Inside a knee brake two steel drums lie end to end on one axis, and a coil spring grips both. When the brake holds, the spring also pulls the drums sideways against each other. We need a plain bearing between them, so that the small ball bearings on the centre shaft are spared.

One drum has a recess 33.00 in diameter and 5.0 deep, which ends on a shoulder with a 31 mm bore. The other drum's ground, hardened nose, 29.00 in diameter, passes through it; a radius of 0.6 joins the nose to that drum's end face. The drums' end faces are 0.2 mm apart and must not touch the part.

The side pull is 2.1 kN at the rated 50 N m, when the knee turns by only a few degrees. When free it turns through up to 105° with almost no load. The room is greased but not sealed. Quantity: 100 a year.

High pressure, slow movement and a hardened shaft in grease suit phosphor bronze. The bush is a plain ring, with bore and seat turned in one chucking so that they run true to each other.

The outside is 33.05, a press fit of 0.05 in the recess. Pressing closes the bore by about as much, so it is turned to 29.09 and ends near 29.04. The 0.04 of play left on the nose is small, so the centre shaft gives only about 0.02 before the bush takes the side pull.

The length is 4.8, which keeps the bush 0.2 below the drum's face. With 0.4 chamfers at both ends of the bore, 4 mm bear: 2,100 / (29 × 4) = 18 MPa, which bronze carries easily at this speed. They also lead the nose into the bush and clear the radius at the nose's root, which reaches 0.2 into the bore; chamfers outside lead the bush into its recess.

The part in CadQuery (millimetres):

```python
"""Drum bush. Takes the spring's side pull, 2.1 kN at 50 N m, off the ball bearings; pressed in, it closes to 0.04 of play."""

import cadquery as cq

LEAD_IN = 0.4
NOSE_D = 29
DRUM_BUSH_D = 33
DRUM_BUSH_LENGTH = 5

result = (
    cq.Workplane("XY")
    .circle((DRUM_BUSH_D + 0.05) / 2)
    .circle((NOSE_D + 0.09) / 2)
    .extrude(DRUM_BUSH_LENGTH - 0.2)
    .edges("%CIRCLE")
    .chamfer(LEAD_IN)
)
```
